- Side wall of a photoresist filter housing. Datum: its lower end, z = 0.
- Lower neighbour: a 316L base with an M65 x 1 female thread from z = 3.1 to 9. Its flat floor is at z = 0, with room 62.7 mm across for a seal up to a ledge at z = 1.1.
- Filter cartridge: 48 mm across, standing from z = -2 to z = 88. It needs 1 mm of end float.
- Upper neighbour: a cap whose spigot, 55.9 mm across, reaches 4 mm into the shell. Its 63 mm flange rests on the shell's end.
- A ring with an M65 x 1 female thread pulls the cap down. Its thread reaches 8 mm below the shell's end.
- Both joints must seal, and come apart without damage.
- Resist and PGMEA; up to 8 bar.
- Yearly need: 300.

The length adds up from the neighbours: the cartridge ends at 88 mm, plus 1 mm of float and 4 mm of cap spigot, gives 93 mm. A 56 mm bore fits the spigot and leaves 4 mm of flow space round the cartridge.

I turn it from 316L hollow bar, which stands the solvents and wastes little metal. The outside is 65 mm, threaded M65 x 1 at both ends. The base is 316L too, and such a pair galls when screwed together dry, so the lower thread must get low-strength thread locker at assembly. That also keeps the shell from backing out with the cap's ring.

Each end holds an O-ring of 58 x 1.5 mm in a height of 1.2 mm, a squeeze of 20%. At the bottom the ring sits on a nose, 58.5 mm across, that butts on the base's floor, so resist stays out of the thread. At the top it lies in a 61 mm rebate under the cap's flange. Of the shell's walls that hold pressure, this is the thinnest: 1.3 mm at the chamfered end, where 8 bar gives 0.8 x 61 / (2 x 1.3) = 19 MPa.

CAD program (FreeCAD, mm):

```python
"""Tower shell."""

import FreeCAD as App
import Part
from FreeCAD import Vector

GROOVE_H = 1.2
SHELL_D = 65
SHELL_BORE = 56
SHELL_L = 93
SHELL_NOSE = 58.5
SHELL_SEAL = 61


def rod(d, z0, z1):
    return Part.makeCylinder(d / 2, z1 - z0, Vector(0, 0, z0))


def rim(part, d, z):
    """The circular edge of that diameter and height."""
    return [e for e in part.Edges if isinstance(e.Curve, Part.Circle) and abs(2 * e.Curve.Radius - d) < 1e-3 and abs(e.Curve.Center.z - z) < 1e-3]


p = rod(SHELL_NOSE, 0, GROOVE_H)
p = p.fuse(rod(SHELL_D, GROOVE_H, SHELL_L))  # M65 x 1 at both ends
p = p.cut(rod(SHELL_BORE, 0, SHELL_L))
p = p.cut(rod(SHELL_SEAL, SHELL_L - GROOVE_H, SHELL_L)).removeSplitter()
p = p.makeChamfer(0.7, rim(p, SHELL_D, GROOVE_H) + rim(p, SHELL_D, SHELL_L))

result = p
Part.show(result)
```
